Two shafts in a robot's forearm meet end to end and must turn as one. Design the piece that joins them, 1,500 a year.

Both ends carry the same spline: module 0.8, 16 teeth, 20°, 14.4 mm over the tips and 12 mm long. With the shafts in place there are 3 mm between their faces. A hollow shaft with a 20 mm bore surrounds the joint and turns at another speed, so there must be no contact.

The wrist's shaft is pushed in blind when the wrist is fitted and pulled out when it is removed; the joining piece must stay on the forearm's shaft. In use, heat moves the two ends by about 0.3 mm. Torque peaks at 18 N·m, in both directions, at 2,400 rpm. The space is greased.

One internally splined sleeve does it. At 27 mm long it covers both 12 mm splines and the 3 mm gap. One half is bonded to the forearm's shaft with retaining compound, so it stays there; the wrist's shaft slides in the other half and takes up the heat movement.

The outside is 18 mm, which leaves 1 mm all round in the hollow shaft. Over the spline's grooves about 1.6 mm of wall remains. Twisting that wall at 18 N·m gives roughly 28 MPa, so tempered 42CrMo4 needs no hardening afterwards, and the spline keeps the shape in which it was cut.

The blank is turned from bar with an 11.5 mm bore, and a single spline is broached right through, which also lines up both halves. A 1 mm chamfer at each mouth guides the shaft that is fitted blind.

CAD program (build123d, mm):

```python
"""Spline sleeve. Bonded on the spline of the forearm's shaft with retaining compound; the wrist's shaft slides in it. Both have the spline "J6"."""

import math
from types import SimpleNamespace as Sizes
from build123d import *

CUT = Mode.SUBTRACT


def polar(radius, angle):
    return radius * math.cos(math.radians(angle)), radius * math.sin(math.radians(angle))


def both_sides(half):
    """An outline from the half of it that lies on one side of the u axis."""
    return half + [(u, -v, *r) for u, v, *r in half[::-1]]


LEAD = 0.5
OWN = Plane.XY
SLEEVE = Sizes(d=18, long=27)
SPLINES = {"J4": Sizes(module=1, teeth=46, width=20), "J5": Sizes(module=1, teeth=26, width=12), "J6": Sizes(module=0.8, teeth=16, width=12)}


def outline(points):
    """A face inside corners (u, v) or (u, v, radius)."""
    spots, ends = [Vector(p[0], p[1]) for p in points], []
    for k, point in enumerate(points):
        here, radius = spots[k], point[2] if len(point) > 2 else 0
        back, on = (spots[k - 1] - here).normalized(), (spots[(k + 1) % len(spots)] - here).normalized()
        half = math.radians(back.get_angle(on)) / 2
        ends.append([here + back * (radius / math.tan(half)), here + (back + on).normalized() * (radius / math.sin(half) - radius),
                     here + on * (radius / math.tan(half))] if radius else [here])
    edges = []
    for end, following in zip(ends, ends[1:] + ends[:1]):
        edges += [Edge.make_three_point_arc(*end)] if len(end) > 1 else []
        edges.append(Edge.make_line(end[-1], following[0]))
    face = Face(Wire(edges))
    return face if face.normal_at().Z > 0 else outline(points[::-1])


def turned(plane, points, mode=Mode.ADD):
    """Revolves corners (r, z) about the plane's normal."""
    revolve(Plane(plane.origin, plane.x_dir, -plane.y_dir) * outline(points), Axis(plane.origin, plane.z_dir), mode=mode)


def slab(plane, points, start, end, mode=Mode.ADD, taper=0):
    extrude(plane.offset(start) * outline(points), end - start, taper=taper, mode=mode)


def bore_of(d, start, end, lead=LEAD):
    return [(d / 2 + lead, end), (d / 2, end - lead), (d / 2, start + lead), (d / 2 + lead, start)]


def spline_bore(spline):
    return round(spline.module * (spline.teeth - 1.6), 1)


def spline_hole(spline):
    """The broach's section: straight flanks that meet the shaft's at the pitch circle."""
    m, pitch, half = spline.module, spline.module * spline.teeth / 2, 90 / spline.teeth
    flank = [Vector(polar(pitch, half)) + Vector(polar(reach * m, half - 20)) for reach in (-1, 1.25)]
    return [tuple(Vector(corner).rotate(Axis.Z, 4 * half * k))[:2] for k in range(spline.teeth) for corner in both_sides([(p.X, -p.Y) for p in flank])]


def sleeve_section():
    r = SLEEVE.d / 2
    return [(r - LEAD, 0), (r, LEAD), (r, SLEEVE.long - LEAD), (r - LEAD, SLEEVE.long), *bore_of(spline_bore(SPLINES["J6"]), 0, SLEEVE.long, 1)]


with BuildPart() as sleeve:
    turned(OWN, sleeve_section())
    slab(OWN, spline_hole(SPLINES["J6"]), 0, SLEEVE.long, CUT)

result = sleeve.part
```
